Please design the sliding blade of a hand wire stripper, 50,000 a year. x counts from the tool's pivot with the head toward −x, z from the handles' middle plane. Positions are for the shut blade; it opens 8 mm toward −x.

It runs in a channel 2.8 mm wide, whose floor is at z = −5.2. The fixed blade stands over the channel with its underside at z = −1.1, and its cutting edge is at x = −54.5, up to z 18. A bevel takes off the corner between them, from z = −0.2 on the edge to x = −53 on the underside. When shut, the slide stops against a face at x = −25.5. When open, it meets a rib that rises to z 0.5 and ends at x = −72.6.

A 2 mm thick link at z = 0 pulls it by a 2.6 mm eye at x = −27, with 120 N, or 630 N at a stall. The guide takes the sideways share. Together the blades must leave round holes of 1.3, 1.6, 1.9, 2.4, 3.0 and 3.6 mm, at z 16.55, 14.45, 12.05, 9.25, 5.9 and 1.95.

A cutting edge that must also slide closely suits O1 tool steel: blanked, milled, hardened to 58 HRC and ground to 2.7 mm, which leaves 0.1 mm of play in the channel.

The blade stands on a 4 mm high bar that passes under the fixed blade. The bar's end meets the stop at x = −25.5 just as the edges touch, so the knife points are not hammered. At the other end the bar stops short of the blade's heel, which passes over the rib.

A round 2.5 mm peg takes the link's eye. At a stall, 630 N acts 1.2 mm above the bar, which is 760 N·mm and about 500 MPa in the peg. Hardened steel carries that.

Each notch is half a 90° cone, sharp at one flat face. That face pushes the cut sleeve. A 1 mm radius eases the corner where blade meets bar.

The model, in CadQuery:

```python
"""Moving blade, drawn lying flat: x is the brief's x, y is the brief's z, and z runs through the thickness from the sharp face."""

import cadquery as cq

HEAD_TOP = 18
HEEL_STOP_TOP = 0.5  # a rib at the tip stops the bar of the open slide
FIXED_T = 2.8
SLIDE_T = 2.7
CUT_LINE = -54.5
SLIDE_HEEL = -66.5
BAR_BOTTOM = -5.2
BAR_TOP = -1.2
BAR_END_R = 2.2
BLADE_ROOT_R = 1
TAIL, TAIL_D, TAIL_TOP, TAIL_ROOT_R = -27, 2.5, 4.4, 0.3  # the round peg that the link's eye takes
TAIL_END = TAIL + 1.5
NOTCHES = [1.3, 1.6, 1.9, 2.4, 3.0, 3.6]  # for standard conductors of 0.5 to 0.75, 1, 1.5, 2.5, 4 and 6 mm2
NOTCH_MARGIN, NOTCH_WEB = 0.8, 0.65
NOTCH_Z = [HEAD_TOP - NOTCH_MARGIN - sum(NOTCHES[:i]) - i * NOTCH_WEB - d / 2 for i, d in enumerate(NOTCHES)]
SLIDE_BACK = -62.5
BAR_HEEL = -64.6  # the bar ends short of the heel, which passes over the rib at the tip
BAR = [(SLIDE_HEEL, HEEL_STOP_TOP + 2.5, 1.5), (BAR_HEEL, HEEL_STOP_TOP + 0.5, 1.5), (BAR_HEEL, BAR_BOTTOM, BAR_END_R), (TAIL_END, BAR_BOTTOM, BAR_END_R), (TAIL_END, BAR_TOP)]
MOVING_BLADE = [*BAR, (CUT_LINE, BAR_TOP, BLADE_ROOT_R), (CUT_LINE, HEAD_TOP), (SLIDE_BACK, HEAD_TOP, 2), (SLIDE_HEEL, 14, 2)]


def slide(corners, thickness):
    """A slide with its round tail peg; z runs through its thickness."""
    body = cq.Workplane("XY").polyline([c[:2] for c in corners]).close().extrude(thickness)
    for x, y, radius in (c for c in corners if len(c) == 3):
        body = body.edges(cq.selectors.NearestToPointSelector((x, y, thickness / 2))).fillet(radius)

    r = TAIL + TAIL_D / 2
    peg = (
        cq.Workplane("XY", origin=(0, 0, thickness / 2))
        .moveTo(TAIL, BAR_TOP - 1)
        .lineTo(r + 1, BAR_TOP - 1)
        .lineTo(r + 1, BAR_TOP)
        .lineTo(r + TAIL_ROOT_R, BAR_TOP)
        .tangentArcPoint((-TAIL_ROOT_R, TAIL_ROOT_R))
        .lineTo(r, TAIL_TOP)
        .lineTo(TAIL, TAIL_TOP)
        .close()
        .revolve(360, (TAIL, 0, 0), (TAIL, 1, 0))
    )
    envelope = cq.Workplane("XY", origin=(TAIL_END - 10, 0, 0)).box(10, 2 * HEAD_TOP, thickness, centered=(False, True, False))
    return body.union(peg.intersect(envelope))


result = slide(MOVING_BLADE, SLIDE_T)

for d, z in zip(NOTCHES, NOTCH_Z):
    notch = cq.Solid.makeCone(d / 2, d / 2 + FIXED_T, FIXED_T, pnt=cq.Vector(CUT_LINE, z, 0))
    result = result.cut(cq.Workplane(obj=notch))
```
